- Six keys for a handheld meter, which also keep dust off the contacts below them.
- Datum: the circuit board's face, z = 0, and the middle of the key field.
- Keys: three columns at 19 mm, two rows at 13.3 mm. The case's openings are 15.3 x 9.7 mm, but 14.3 x 8.9 mm for the power key, upper left. The case's ceiling is at z = 4.9 mm, the outer panel's face at 7.7 mm and a soft frame's at 10.9 mm.
- A guard round the power key ends at z = 9.5 mm; a flat object resting on it must not switch the meter on.
- A frame of the case, 57 x 26.6 mm inside and 59.8 x 29.4 mm outside, presses down to z = 0.95 mm.
- Two case pins, 1.5 to 1.7 mm thick, at x = ±9.5 mm.
- Each key bridges contacts on the board under its centre, at less than 3 N.
- 20,000 a year.

One silicone mat does the work of six switches, six caps and a seal. It is compression moulded at 40 Shore A over six bought carbon pills, 4 mm across.

The mat is 61 x 30 x 1.2 mm, so the frame squeezes its rim by 0.25 mm and shuts out dust. Its 1.3 mm holes grip the pins. Each key stands on a skirt that rises at 45° and is 0.52 mm thick. It buckles under the finger and brings the key back; I estimate 2.4 N, to be tested.

The pill hangs 1.3 mm above the board. The keys end at z = 10.4 mm, 0.9 mm above the guard, so a flat object stops 0.4 mm before contact. That is also 0.5 mm below the soft frame.

Pressing a key drives air out from under it. Two channels, 1.5 mm wide and 0.5 mm deep, join the keys of each row and lead out at both ends of the mat.

The model, in CadQuery:

```python
"""Keypad. Its underside, on the board, is z = 0; the middle of the key field is at x = 0, y = KEY_Y.

KEY_TOP and BOARD_Z are heights in the meter: the keys end at their difference above the board.
"""

import cadquery as cq

PLAY = 0.2
KEY_Y, KEY_PITCH = 53.4, (19, 13.3)
KEYS = [(i * KEY_PITCH[0], KEY_Y + j * KEY_PITCH[1] / 2) for j in (1, -1) for i in (-1, 0, 1)]
KEY_SIZES = [(13.6, 8.2, 1.3)] + 5 * [(14.6, 9, 1.8)]  # width, height, corner; the power key first
KEY_TOP = 18.2
KEY_TRAVEL = 1.3
MAT = (61, 30, 2)
MAT_T = 1.2
SKIRT, SKIRT_T, PILL_D, PILL_T = 1.9, 0.52, 4, 0.6  # in silicone of 40 Shore A a key buckles at 2.4 N and makes contact at 1.6 N
VENT = (1.5, 0.5)
MAT_PINS, MAT_PIN_D = [(s * KEY_PITCH[0] / 2, KEY_Y) for s in (-1, 1)], 1.5  # the mat's holes grip the pins
BOARD_Z = 7.8


def prism(sketch, at, z0, z1, draft=0):
    """A symmetric sketch raised from z0 to z1, narrowing by the draft."""
    return cq.Workplane("XY", origin=(*at, z0)).placeSketch(sketch).extrude(z1 - z0, taper=draft)


def rounded(size, grow=0):
    """A rectangle of a width, height and corner radius, grown all round."""
    return cq.Sketch().rect(size[0] + 2 * grow, size[1] + 2 * grow).vertices().fillet(size[2] + grow)


def discs(d, at, z0, z1):
    return cq.Workplane("XY", origin=(0, 0, z0)).pushPoints(at).circle(d / 2).extrude(z1 - z0)


foot = MAT_T - SKIRT_T * 2**0.5  # the skirts rise at 45 degrees
roof = foot + SKIRT + PLAY * 2
pad = prism(rounded(MAT), (0, KEY_Y), 0, MAT_T)
for key, size in zip(KEYS, KEY_SIZES):
    pad = (
        pad.union(prism(rounded(size), key, MAT_T + SKIRT, KEY_TOP - BOARD_Z, 0.5))
        .union(prism(rounded(size, SKIRT), key, MAT_T, MAT_T + SKIRT, 45))
        .cut(prism(rounded(size, SKIRT), key, 0, foot))
        .cut(prism(rounded(size, SKIRT), key, foot, roof, 45))
    )
pad = pad.faces(">Z").edges().fillet(0.8)
pad = (
    pad.union(discs(PILL_D + 1.5, KEYS, KEY_TRAVEL + PLAY, roof))
    .cut(discs(PILL_D, KEYS, KEY_TRAVEL, KEY_TRAVEL + PILL_T))
    .cut(discs(MAT_PIN_D - PLAY, MAT_PINS, 0, MAT_T))
)
# air channels from key to key, and out at both ends of the mat
vents = cq.Workplane("XY", origin=(0, KEY_Y, 0)).rarray(1, KEY_PITCH[1], 1, 2).box(MAT[0], VENT[0], 2 * VENT[1])

result = pad.cut(vents)
```
